Two of a drone's arms each carry a whip antenna that hangs beneath them. Design the mount that holds it to the arm, a round tube of 40 mm with a wall of only 1 mm, which must not be drilled. Other fittings leave bare tube from 322 to 420 mm from the aircraft's centre, and the mount stands at 345 mm. The antenna weighs 10 g and hangs from a flat bracket 2 mm thick, which one M3 screw fixes under the middle of the tube. Each side of the mount should also accept a small accessory on two M3 screws, 16 mm apart, one above and one below the tube's axis. It lives just inboard of a propeller, with vibration and spray. Output is 240 a year.

The load is tiny, but the tube is thin and can't be drilled, so the mount has to grip all the way round. I mill a split ring from 8 mm flat bar in 6061-T6. The bore is 40.2 mm, and one M3 screw through the ears above closes a 2 mm slit.

The other dimensions follow from thread depth. The foot's face is 31 mm below the axis, so a thread 7 mm deep, with its core hole, ends 2.4 mm short of the bore. The flat pads on the sides stand 25.5 mm out and are 24 mm high. Their M3 holes lie 8 mm above and below the axis, where there are 7 mm of metal, enough for a 6 mm screw that doesn't touch the tube.

Inner corners round the ring have a 3.2 mm radius, so one cutter runs round the whole outline.

The part in CadQuery (millimetres):

```python
"""Antenna ring. The origin lies on the tube's axis, 345 mm from the aircraft's centre; z points outward along the arm, and y is up."""

import math
import cadquery as cq

CLEAR = {3: 3.4, 4: 4.5, 5: 5.5, 6: 6.6}  # clearance holes, ISO 273 medium
PITCH = {3: 0.5, 4: 0.7, 5: 0.8, 6: 1}
MILL_CORNER = 3.2
TUBE_PLAY = 0.2  # seats take drawn tube at its upper limit, +0.15 in EN 754-7
TUBE_D = 40
TUBE_SEAT = TUBE_D + TUBE_PLAY
RING_W = 8
RING_D = 46
RING_EAR = 42
RING_SCREW = 30
RING_FOOT = 31
RING_PAD, RING_PAD_H, RING_PAD_SCREW = 25.5, 24, 8  # a pad with two screws on each flank takes an accessory


def tapped(plane, m, depth):
    """A blind thread, and its core hole three pitches deeper."""
    thread = plane.circle(m / 2).extrude(-depth, combine=False)
    core = plane.circle((m - PITCH[m]) / 2).extrude(-(depth + 3 * PITCH[m]), combine=False)
    return thread.union(core)


def make_antenna_ring():
    ear_and_foot = (
        cq.Workplane("XY", origin=(0, -RING_FOOT, 0))
        .box(12, RING_FOOT + RING_EAR, RING_W, centered=(True, False, True))
        .edges("|Z and >Y").fillet(2)
        .edges("|Z and <Y").fillet(1)
    )
    pads = cq.Workplane("XY").box(2 * RING_PAD, RING_PAD_H, RING_W).edges("|Z").fillet(1)
    ring = (
        cq.Workplane("XY")
        .circle(RING_D / 2)
        .extrude(RING_W / 2, both=True)
        .union(ear_and_foot)
        .union(pads)
        .edges("|Z")
        .filter(lambda e: abs(math.hypot(e.Center().x, e.Center().y) - RING_D / 2) < 0.01)
        .fillet(MILL_CORNER)
    )
    bore = cq.Workplane("XY").circle(TUBE_SEAT / 2).extrude(RING_W, both=True)
    slit = cq.Workplane("XY").center(0, RING_EAR).rect(2, 2 * RING_EAR).extrude(RING_W, both=True)
    ring = ring.cut(bore).cut(slit)

    clearance = cq.Workplane("YZ").center(RING_SCREW, 0).circle(CLEAR[3] / 2).extrude(10)
    thread = cq.Workplane("YZ").center(RING_SCREW, 0).circle(3 / 2).extrude(-10)
    foot_screw = tapped(cq.Workplane("XZ", origin=(0, -RING_FOOT, 0)), 3, 7)
    pad_screws = (
        cq.Workplane("YZ")
        .pushPoints([(s * RING_PAD_SCREW, 0) for s in (1, -1)])
        .circle(3 / 2)
        .extrude(40, both=True)
    )
    return ring.cut(clearance).cut(thread).cut(foot_screw).cut(pad_screws)


result = make_antenna_ring()
```
